Two cable bundles leave a window in a robot's turning frame and must be held clear of its edges.

- Datum: waist axis and foot of the arm; x forward, y left, z up.
- Mounting face: upright at y = 168, x from -48 to 48, z from 189 to 223. It has M6 threads at x = 6 and 36, z = 206.
- An oil plug at x = -14, z = 206 on the same face must stay free for a key.
- Two bought clips rest at z = 280. Their M6 screws go in from above at (x, y) = (-68, 134) and (-10.5, 150). Nobody can hold a nut underneath.
- Cable pull: 50 N in all, in any direction.
- Oily workshop air. 200 a year.

The clips sit higher than the mounting face and further in, so the natural shape is an angle: an upright leg on the face and a shelf that reaches back over it. One fold in 3 mm S235 sheet gives that, and the laser cuts all openings first.

The piece is 136 mm wide to cover both clips. The shelf is 62 mm deep and its top lies at z = 280. The leg is 84 mm high.

A large notch removes the leg from x = -92 to -2, up to z = 255, which frees the oil plug. What remains is a foot 46 mm wide with two 6.6 mm holes, and a 25 mm strip under the fold that stiffens the shelf. A pull of 50 N straight out at the cables, 86 mm above the foot's screws, puts 4.3 N m on the foot. The two holes leave 32.8 mm of its width there, so this makes 87 MPa, against a yield point of 235 MPa.

Two 9 mm holes take M6 rivet nuts, so the clips' screws need no hand below. Paint protects the steel.

The part in FreeCAD (millimetres):

```python
"""Cable shelf."""

import math
import FreeCAD as App
import Part
from FreeCAD import Vector

CLEAR = {3: 3.4, 4: 4.5, 5: 5.5, 6: 6.6, 8: 9, 10: 11, 12: 13.5, 16: 17.5}


def polar(radius, angle, centre=(0, 0)):
    return centre[0] + radius * math.cos(math.radians(angle)), centre[1] + radius * math.sin(math.radians(angle))


SKIRT_PAD_Y = 168
FRAME_SHELF_SCREWS = [(6, 206), (36, 206)]
SHEET = 3
SHELF_X, SHELF_Y, SHELF_Z, SHELF_FOOT_Z = (-92, 44), 109, 280, 196
SHELF_NOTCH = (-120, -2, 170, 255, 12)  # it leaves the oil plug free
CLIPS = [(15, (-78, 122), 140), (18, (-28, 150), 90)]  # bore, place and the cables' heading
CLIP_SCREW = 8.5
SHELF_NUTS = [polar(bore / 2 + CLIP_SCREW, turn - 90, at) for bore, at, turn in CLIPS]

# The bent sheet, drawn in its end face
back = SKIRT_PAD_Y + SHEET
bend = (SKIRT_PAD_Y - SHEET, SHELF_Z - 2 * SHEET)


def at_end(y, z):
    return Vector(SHELF_X[0], y, z)


profile = Part.Wire([
    Part.makeLine(at_end(SHELF_Y, SHELF_Z), at_end(bend[0], SHELF_Z)),
    Part.Arc(at_end(bend[0], SHELF_Z), at_end(*polar(2 * SHEET, 45, bend)), at_end(back, bend[1])).toShape(),
    Part.makeLine(at_end(back, bend[1]), at_end(back, SHELF_FOOT_Z)),
    Part.makeLine(at_end(back, SHELF_FOOT_Z), at_end(SKIRT_PAD_Y, SHELF_FOOT_Z)),
    Part.makeLine(at_end(SKIRT_PAD_Y, SHELF_FOOT_Z), at_end(SKIRT_PAD_Y, bend[1])),
    Part.Arc(at_end(SKIRT_PAD_Y, bend[1]), at_end(*polar(SHEET, 45, bend)), at_end(bend[0], SHELF_Z - SHEET)).toShape(),
    Part.makeLine(at_end(bend[0], SHELF_Z - SHEET), at_end(SHELF_Y, SHELF_Z - SHEET)),
    Part.makeLine(at_end(SHELF_Y, SHELF_Z - SHEET), at_end(SHELF_Y, SHELF_Z)),
])
shelf = Part.Face(profile).extrude(Vector(SHELF_X[1] - SHELF_X[0], 0, 0))

x0, x1, z0, z1, r = SHELF_NOTCH
notch = Part.makeBox(x1 - x0, SHEET, z1 - z0, Vector(x0, SKIRT_PAD_Y, z0))
notch = notch.makeFillet(r, [e for e in notch.Edges if e.BoundBox.YLength > SHEET / 2])
shelf = shelf.cut(notch)

for x, z in FRAME_SHELF_SCREWS:
    shelf = shelf.cut(Part.makeCylinder(CLEAR[6] / 2, SHEET + 1, Vector(x, back, z), Vector(0, -1, 0)))
for x, y in SHELF_NUTS:
    shelf = shelf.cut(Part.makeCylinder(9 / 2, SHEET + 1, Vector(x, y, SHELF_Z), Vector(0, 0, -1)))

result = shelf
Part.show(result)
```
